The bracket hangs a swinging worm drive on a feedthrough. Origin: rotor axis, at the mounting ring's underside; z up.
- Ring: 216 mm outside, four M4 threads at 99.5 mm radius, -72° to -39°, 11° apart. Inside it, a 190 mm body reaches down.
- Pivot pin: 12.04 mm, pressed in at (49.5, -102.5).
- Worm housing: stands on z = 0, swings out 6° anticlockwise and must stop there. Its back right corner is at (91, -86).
- M6 lock screw from below at (70, -95), swinging with the housing.
- The housing's 6 mm peg at (76, -108.5) reaches 7 mm down. An M4 x 0.5 stop screw meets it from the front.
- The housing's mesh screw pushes towards +y at x = 83, z = 4.5, with 1.1 kN at stall.
- Pin load at stall: 2 kN.
- Chamber face: z = -17.
- 60 a year.

A 10 mm plate of 6061 lies flat under the ring and carries the housing on the same surface. It is milled and anodised, with its seats masked. Its inner edge has a 95.5 mm radius, 0.5 mm off the body.

The swing sets the holes. The lock screw is 21.8 mm from the pivot and travels 2.3 mm in 6°, so its hole is 9 mm. The peg, at 27.2 mm, travels 2.8 mm and has a 10 mm pocket, 7.5 mm deep. Both are centred on the half-way position. The stop screw's thread enters the pocket from the front, 4 mm below the top.

Outside the ring a lug rises 14 mm. Its front face is at y = -81.75 mm, where the housing's corner arrives after 6°. So one face ends the swing and also takes the mesh screw's push.

The model, in CadQuery:

```python
"""Bracket. Screwed up under the ring; the mesh screw bears on its lug, and the stop screw enters from its front."""

import math

import cadquery as cq

CLEAR = {2: 2.4, 2.5: 2.9, 3: 3.4, 4: 4.5}
EDGE = 0.5
SLIP = 0.05
RING_Z = 17
BODY_D = 190
RING_D = 216
HOUSING_X1 = 91
HOUSING_BACK = -86
PIVOT = (49.5, -102.5)
PIVOT_D = 12
BRACKET_FRONT, BRACKET_X1, BRACKET_BACK, BRACKET_T = [(17, -124), (88, -124)], 95, -57, 10
SWING = 6  # the worm is then 0.6 clear of the teeth, and the rotor turns by hand
PEG = (76, -108.5)
PEG_L = 16
PEG_DEEP = 9
PEG_ROOM = 10
STOP_Z = 13
LOCK = (70, -95)
LOCK_HOLE = 9


def swung(at, angle):
    """Where a point of the housing lies when it is swung out by angle."""
    dx, dy = at[0] - PIVOT[0], at[1] - PIVOT[1]
    c, s = math.cos(math.radians(angle)), math.sin(math.radians(angle))
    return (PIVOT[0] + dx * c - dy * s, PIVOT[1] + dx * s + dy * c)


LUG_X, LUG_Y, LUG_H = 76, swung((HOUSING_X1, HOUSING_BACK), SWING)[1], 14


def bracket_outline(inner, *front):
    points = [*front, (BRACKET_X1, LUG_Y), (BRACKET_X1, BRACKET_BACK), (front[0][0], BRACKET_BACK), front[0]]
    return cq.Sketch().polygon(points).circle(inner, mode="s")


bracket = (
    cq.Workplane("XY")
    .placeSketch(bracket_outline(BODY_D / 2 + EDGE, *BRACKET_FRONT))
    .extrude(-BRACKET_T)
    .polarArray(99.5, -72, 11, 4, fill=False)
    .hole(CLEAR[4])
    .pushPoints([PIVOT])
    .hole(PIVOT_D)
    .pushPoints([swung(LOCK, SWING / 2)])
    .hole(LOCK_HOLE)
    .pushPoints([swung(PEG, SWING / 2)])
    .hole(PEG_ROOM, PEG_L - PEG_DEEP + EDGE)
)

stop_hole = (
    cq.Workplane("XZ", origin=(PEG[0], BRACKET_FRONT[0][1], STOP_Z - RING_Z))
    .circle(4 / 2)
    .extrude(-(PEG[1] - BRACKET_FRONT[0][1]))
)

lug = (
    cq.Workplane("XY")
    .placeSketch(bracket_outline(RING_D / 2 + SLIP, (LUG_X, LUG_Y)))
    .extrude(LUG_H)
)

result = bracket.cut(stop_hole).union(lug)
```
